Eight small distance sensors watch the floor round a robot, which makes 9,600 brackets a year. Each bracket hangs from two plastic bosses inside a cover; their ends lie in one upright plane, and their 3 mm tapping screws are 22 mm apart. The sensor's board is 38 x 16 x 1.6 mm, with two 3.2 mm holes 30 mm apart, 4 mm off its middle. The back of the board at those holes must sit 21.3 mm below the boss screws and 5.3 mm inward of the boss plane. Its face must look down and outward, 36° from plumb, to see past a caster. Two cable sockets on the middle of its back must stay free to plug. The board weighs a few grams; the room is dry.

The angle is the part's whole purpose, so one fold sets it: a strap flat on the bosses, then ears bent by 54°, which leaves the board looking 36° from plumb.

With only a few grams to carry, 1.5 mm sheet is enough, and it still gives three turns of an M3 thread. The board screws straight into the ears from its sensor side, so no loose nuts are needed behind it. Galvanised sheet needs no further finish.

A window 22 mm wide is cut through the fold and up into the strap. It splits the lower edge into two ears of 8 mm and leaves the sockets on the board's back open to their plugs. It also shortens the fold, so less force bends it. Above the window a band 10 mm high ties both sides together and holds the two 3.4 mm screw holes.

The bracket is as wide as the board, 38 mm, and symmetrical, so all eight are alike.

CAD program (CadQuery, mm):

```python
"""Sensor bracket. The origin is the fold's outer corner, taken as sharp: in the boss plane, midway between the boss screws and 17.5 below them. y points inward, z up."""

from math import cos, radians, sin, tan
import cadquery as cq

PROXIMITY_AIM = 36
PROXIMITY_BOARD, PROXIMITY_PITCH = (38, 16), 30
BRACKET_T = 1.5
BRACKET_Z = 164
BRACKET_KNEE_Z = 146.5
BRACKET_PITCH = 22
BRACKET_REACH = 6.5
CLEARANCE = {3: 3.4, 4: 4.5, 5: 5.5, 6: 6.6, 8: 9}


def polar(radius, angle, x=0, y=0):
    return x + radius * cos(radians(angle)), y + radius * sin(radians(angle))


t, bend, half, screws = BRACKET_T, 90 - PROXIMITY_AIM, PROXIMITY_BOARD[0] / 2, BRACKET_Z - BRACKET_KNEE_Z
corner, window = t * tan(radians(bend / 2)), PROXIMITY_PITCH / 2 - 4

# folded sheet
tip = polar(BRACKET_REACH + 4, -PROXIMITY_AIM)
sheet = (
    cq.Workplane("YZ")
    .polyline([(0, screws + 5), (0, 0), tip, polar(t, bend, *tip), (t, corner), (t, screws + 5)])
    .close()
    .extrude(half, both=True)
)
sheet = sheet.edges(cq.selectors.NearestToPointSelector((0, t, corner))).fillet(t)
sheet = sheet.edges(cq.selectors.NearestToPointSelector((0, 0, 0))).fillet(2 * t)

# window, open at the bottom
opening = (
    cq.Workplane("XZ")
    .center(0, (screws - 5 - 20) / 2)
    .rect(2 * window, screws - 5 + 20)
    .extrude(-20)
    .edges("|Y")
    .fillet(2)
)

# boss screws
boss_holes = (
    cq.Workplane("XZ")
    .pushPoints([(-BRACKET_PITCH / 2, screws), (BRACKET_PITCH / 2, screws)])
    .circle(CLEARANCE[3] / 2)
    .extrude(-t)
)

# M3 threads for the sensor, square to the folded leg
sensor_plane = cq.Plane(
    origin=(0, *polar(BRACKET_REACH, -PROXIMITY_AIM)),
    xDir=(1, 0, 0),
    normal=(0, *polar(1, bend)),
)
sensor_threads = (
    cq.Workplane(sensor_plane)
    .pushPoints([(-PROXIMITY_PITCH / 2, 0), (PROXIMITY_PITCH / 2, 0)])
    .circle(3 / 2)
    .extrude(t)
)

result = sheet.cut(opening).cut(boss_holes).cut(sensor_threads)
```
